Below a blender's outlet hangs a hand guard, a tube of 254 mm outside and 248 mm inside diameter with a grid, and this piece holds the tube to the outlet and shows a sensor that the guard is in place; 30 are needed a year. With the outlet's mouth as datum, four M8 studs on a 304 mm circle, at 45° to the trough's length, end 32 mm below it and have collars 3 mm high that limit the squeeze of a gasket 248 mm inside and 272 mm outside; the fixed flange above has a 136 mm radius between the studs. The sensor's 18 mm face looks along the trough's length toward the outlet from 148.5 mm off its centre, 29 mm above the mouth, and detects stainless steel within 2.8 mm; it must lose sight of the guard before the lock nuts are off, and powder may load the guard with 300 N.

The sensor must notice a guard that is being unscrewed, so the flange carries an ear folded up beside the fixed flange. Its outer face stands 147 mm from the centre, 1.5 mm from the sensor. Its tip is 40 mm above the mouth, 2 mm higher than the sensor's face.

The flange's underside lies 8 mm below the mouth and the studs end at 32 mm, so it sinks 24 mm before the nuts come off. The ear's tip is then 16 mm above the mouth, 4 mm below the sensor's lower edge.

The ring has a 136 mm radius, which backs the whole gasket, and four lobes reach out to the studs. A full ring out to the lobes' ends would be in the ear's way.

Ring and ear are one piece of 5 mm stainless plate, laser-cut and folded once. Each lobe carries 75 N, 16 mm from its root: 1,200 / 133 = 9 MPa.

The part in OpenSCAD (millimetres):

```openscad
// Outlet flange. Its ear is folded up past the spout's flange, to the sensor.
// Origin in the middle of the outlet's mouth; z points down, so the ear runs toward -z, and y points along the trough to the sensor.

$fn = 360;
eps = 0.01;

CLEAR_8 = 9;  // clearance hole for M8
SHEET = 3;  // the tube's wall
SPOUT_D = 254;  // 10 in tube
SPOUT_END = 615;
OUTLET_R = SPOUT_D / 2 - SHEET;
// the outlet's guard is bolted to the spout's flange
OUTLET_T = 5;
OUTLET_FLANGE_R = 136;
OUTLET_PCD = 304;
OUTLET_LOBE = 32;
OUTLET_EAR_Y = 147;
OUTLET_EAR_W = 40;
OUTLET_EAR_R = 575;
LID_GAP = 3;
EAR_FILLET = 5;

ear_top = LID_GAP + OUTLET_T;
ear_end = OUTLET_EAR_R - SPOUT_END;

function arc(c, r, from, to, steps = 24) =
    [for (i = [0:steps]) let (a = from + (to - from) * i / steps) c + r * [cos(a), sin(a)]];

// Places that straddle the x axis.
module bolt_circle(d, count) {
    for (k = [0:count - 1])
        rotate((k + 0.5) * 360 / count)
            translate([d / 2, 0])
                children();
}

// The section of a sheet that runs out from start, then folds toward -z to end; the inner radius is t.
module folded(start, end, y, z, t) {
    c = [y - 2 * t, z - 2 * t];
    polygon(concat(
        [[start, z - t]],
        arc(c, t, 90, 0),
        [[y - t, end], [y, end]],
        arc(c, 2 * t, 0, 90),
        [[start, z]]
    ));
}

module lobed_flange(bore) {
    difference() {
        union() {
            circle(OUTLET_FLANGE_R);
            bolt_circle(OUTLET_PCD, 4)
                hull() {
                    translate([-OUTLET_LOBE, 0]) circle(d = OUTLET_LOBE);
                    circle(d = OUTLET_LOBE);
                }
        }
        circle(d = bore);
    }
}

// The ear's face, with the corners of its tip rounded.
module ear_outline() {
    hull() {
        for (side = [-1, 1])
            translate([side * (OUTLET_EAR_W / 2 - EAR_FILLET), ear_end + EAR_FILLET])
                circle(EAR_FILLET);
        translate([-OUTLET_EAR_W / 2, 0])
            square([OUTLET_EAR_W, ear_top + 1]);
    }
}

module ear() {
    intersection() {
        rotate([90, 0, 90])
            linear_extrude(OUTLET_EAR_W + 2, center = true)
                folded(SPOUT_D / 2, ear_end, OUTLET_EAR_Y, ear_top, OUTLET_T);
        translate([0, OUTLET_EAR_Y + 1, 0])
            rotate([90, 0, 0])
                linear_extrude(OUTLET_EAR_Y - SPOUT_D / 2 + 2)
                    ear_outline();
    }
}

union() {
    ear();
    translate([0, 0, LID_GAP])
        difference() {
            linear_extrude(OUTLET_T)
                lobed_flange(2 * OUTLET_R);
            bolt_circle(OUTLET_PCD, 4)
                translate([0, 0, -eps])
                    cylinder(d = CLEAR_8, h = OUTLET_T + 2 * eps);
        }
}
```
